A driven wheel presses up against the underside of a round 20 mm rail bead, and I need its core. Ten a year.

It sits on an 8 mm shaft with a 2 × 2 × 12 key standing 0.8 mm proud at mid-width. Its neighbours on the shaft butt against it 22.5 mm either side of the middle; they are rings of 10.5 and 18 mm diameter. A rubber tyre will be moulded and bonded on: 56 mm in diameter and 30 wide outside, with a round groove of 10.5 mm radius centred 26.5 mm from the axis, so it rolls at 16 mm. The rubber is to be 2.5 mm thick in the groove. The mould needs something to centre the core by. Load is 435 N toward the shaft, and 2.4 N m if the other wheels slip. Expect drips.

The core repeats the tyre's groove 2.5 mm deeper: a 13 mm radius, centred 26.5 mm out, in a spool 53 mm in diameter and 30 wide. That leaves rims 2 mm thick, which support the rubber from the side, and a waist of 13.5 mm radius under the load. Turned 6061 aluminium suits a round piece in tens, and it doesn't rust in the drips.

Bosses of 14 mm diameter stand 7.5 mm out of each face. They reach the neighbours at ±22.5 mm, so no extra spacers are needed, and the same bosses centre the hub in the tyre's mould.

The 8 mm bore has a keyway 2 mm wide and 1 deep, broached right through. At 2.4 N m the key pushes with 2.4/0.004 = 600 N on about 10 × 0.8 mm of its flank, or 75 MPa, well within what the aluminium bears. The bosses keep 2 mm of wall over the keyway.

The part in build123d (millimetres):

```python
"""Centre hub."""

from build123d import *

BREAK = 0.3
BEAD_D = 20
ROLL_R = 16  # the middle of each wheel's contact lies at this radius
SHAFT_D = 8
KEY = 2
KEY_WAY = 1
CENTRE_W = 30
CENTRE_HUB_D = 53
CENTRE_BOSS_D, CENTRE_L = 14, 45  # the bosses centre the hub in the tyre's mould
GROOVE_R, TYRE = BEAD_D / 2 + 0.5, 2.5
GROOVE_AT = ROLL_R + GROOVE_R


def rims(shape, *diameters):
    """The circular edges of these diameters."""
    return [e for e in shape.edges().filter_by(GeomType.CIRCLE) if any(abs(2 * e.radius - d) < 1e-3 for d in diameters)]


def at_height(edges, *heights):
    return [e for e in edges if any(abs(e.center().Z - z) < 1e-3 for z in heights)]


def keyway():
    with BuildSketch() as way:
        Rectangle(SHAFT_D / 2 + KEY_WAY, KEY, align=(Align.MIN, Align.CENTER))
    return way.sketch


def spool(diameter, groove_r):
    """Half section of a wheel with a round groove."""
    with BuildSketch(Plane.XZ) as section:
        Rectangle(diameter / 2, CENTRE_W, align=(Align.MIN, Align.CENTER))
        with Locations((GROOVE_AT, 0)):
            Circle(groove_r, mode=Mode.SUBTRACT)
            Rectangle(groove_r, 2 * groove_r, align=(Align.MIN, Align.CENTER), mode=Mode.SUBTRACT)
    return section.sketch


with BuildPart() as hub:
    revolve(spool(CENTRE_HUB_D, GROOVE_R + TYRE), Axis.Z)
    Cylinder(CENTRE_BOSS_D / 2, CENTRE_L)
    Hole(SHAFT_D / 2)
    chamfer(at_height(rims(hub, SHAFT_D, CENTRE_BOSS_D), -CENTRE_L / 2, CENTRE_L / 2), BREAK)
    extrude(keyway(), CENTRE_W, both=True, mode=Mode.SUBTRACT)

result = hub.part
```
